A robot's forward camera hangs from a swivel, and this part connects the two. Datum: the swivel's lower face, on its vertical axis; x is to the right, y to the rear.

- The swivel's face is 12 mm in diameter. An M5 cap screw comes up through its middle from below; its head is 8.5 mm wide and 5 mm high.
- The camera is 29 mm square, with its optical axis 29 mm below the datum, pointing forwards.
- Its right side, at x = 14.5 mm, has two M3 threads: at y = -8 mm, 37 mm down, and at y = 8 mm, 21 mm down.
- The lens, up to 38 mm in diameter, starts at y = -21 mm.
- Camera and lens weigh 165 g and must not nod when robots collide.
- Tower legs stand at least 42 mm to each side.
- Needed: 6 a year.

An angle bent from sheet would be cheaper, but its thin arm would twist and let the camera nod. This one is milled from solid 6061, with an 8 mm arm on top and a 6.5 mm leg down the camera's right side.

The arm's underside is 8 mm below the datum and the camera's top 14.5 mm below it. The 5 mm screw head fits between them with 1.5 mm to spare. No key reaches it there, so the camera goes on after this screw is tight.

The leg reaches 53 mm down, past the whole camera. Its two countersunk holes lie on a diagonal, as the camera's threads do, and the screws end flush outside. The bracket is 28 mm deep, 14 mm each way, and so stays 7 mm behind the lens. As it swings, its corners come no further than about 25 mm from the axis, well clear of the legs.

The part in FreeCAD (millimetres):

```python
"""Camera bracket. Heights run from the floor under the robot: the datum, the swivel's lower face, is at z = 502."""

from math import sqrt

import FreeCAD as App
import Part
from FreeCAD import Vector

clearance = {2.5: 2.9, 3: 3.4, 4: 4.5, 5: 5.5, 6: 6.6}
heads = {"Countersunk": {2.5: (5.6, 1.55, 1.5), 3: (6.72, 1.86, 2), 4: (8.96, 2.48, 2.5), 5: (11.2, 3.1, 3), 6: (13.44, 3.72, 4)}}
front_camera_z, camera_arm_z, front_camera_screws = 473, (494, 502), [(-8, -8), (8, 8)]
X, Y, Z = Vector(1, 0, 0), Vector(0, 1, 0), Vector(0, 0, 1)


def countersunk(points, way, m, depth):
    """Cutters for countersunk holes that open toward "way" at the points."""
    head = heads["Countersunk"][m][0]
    cutters = []
    for point in points:
        cutters.append(Part.makeCone(head / 2, clearance[m] / 2, (head - clearance[m]) / 2, point, -way))
        cutters.append(Part.makeCylinder(clearance[m] / 2, depth, point, -way))
    return cutters


def make_camera_bracket():
    low, high = camera_arm_z
    width = 28
    inner, outer = 5, 2  # corner radii

    def at(x, z):
        return Vector(x, -width / 2, z)

    def corner(x, z, r):
        """A quarter round of radius r in the upper right corner (x, z)."""
        crown = r * (1 - 1 / sqrt(2))
        return Part.Arc(at(x - r, z), at(x - crown, z - crown), at(x, z - r)).toShape()

    profile = Part.Wire([
        Part.makeLine(at(-18, low), at(14.5 - inner, low)),
        corner(14.5, low, inner),
        Part.makeLine(at(14.5, low - inner), at(14.5, 449)),
        Part.makeLine(at(14.5, 449), at(21, 449)),
        Part.makeLine(at(21, 449), at(21, high - outer)),
        corner(21, high, outer),
        Part.makeLine(at(21 - outer, high), at(-18, high)),
        Part.makeLine(at(-18, high), at(-18, low)),
    ])
    part = Part.Face(profile).extrude(Y * width)

    part = part.cut(Part.makeCylinder(clearance[5] / 2, high - low, Z * low))
    screws = [Vector(21, y, front_camera_z + z) for y, z in front_camera_screws]
    for cutter in countersunk(screws, X, 3, 6.5):
        part = part.cut(cutter)
    return part


result = make_camera_bracket()
Part.show(result)
```
